A flat motor drives a shaker's crank through a stretched round belt. It hangs under this part, shaft upward. Positions are from the motor's axis, with x along the line to the crank.

- Motor: 45 mm across, with a 9.8 mm centring boss 2 mm high and three M3 threads at radius 17 mm, at 90°, 210° and 330°.
- Supports: four spacers with M4 threads at (±20, ±33) mm, all of one height.
- The belt must be tensioned here, by at least 9 mm of its length. Its two strands run nearly along x.
- A light barrier reads a disc on the motor's shaft. It stands on top, with M3 screws at (±9.5, -32) mm, and must keep its distance from the shaft.
- Torque 48 N mm at a pulley radius of 12 mm, plus the belt's tension.
- Room: 55 mm toward the crank, 35 mm away from it.
- 2,000 a year; dry, under a cover.

Tensioning the belt means moving the motor, and the light barrier has to move with it. So both are fixed to one flat plate, and the plate slides on its four spacers.

The slots are 4.5 mm wide and allow 5 mm of travel along the line to the crank. With two strands at a slight angle, that takes up 5 x 2 x 0.94 = 9.4 mm of belt.

The plate is laser-cut from 3 mm mild steel, 58 x 80 mm, and zinc-plated. Cutting gives slots and holes without a tool. The motor's boss, 2 mm high, sits in a 10 mm hole and doesn't come through. Three 3.4 mm holes take the motor's screws from above.

Two M3 threads for the barrier are tapped straight into the plate, so no nuts are needed beside the motor. At least 4 mm of steel stays between slots, threads and edges. The drive itself pulls with only 48 / 12 = 4 N.

The model, in CadQuery:

```python
"""Motor plate."""

import cadquery as cq

MOTOR_PITCH_R = 17
MOTOR_PLATE = (58, 80)
MOTOR_PLATE_T = 3
MOTOR_POSTS = [(x, y) for x in (-20, 20) for y in (-33, 33)]
SPEED_BARRIER_R = 32
BARRIER_SCREWS = [(x, -SPEED_BARRIER_R) for x in (-9.5, 9.5)]

result = (
    cq.Workplane("XY")
    .box(*MOTOR_PLATE, MOTOR_PLATE_T, centered=(True, True, False))
    .edges("|Z")
    .fillet(4)
    .faces(">Z")
    .workplane(origin=(0, 0, 0))
    .hole(2 * 5)
    .pushPoints(MOTOR_POSTS)  # slots to tension the belt
    .slot2D(5 + 4.5, 4.5)
    .cutThruAll()
    .polarArray(MOTOR_PITCH_R, 90, 360, 3)
    .hole(2 * 1.7)
    .pushPoints(BARRIER_SCREWS)
    .hole(2 * 1.5)  # M3
)
```
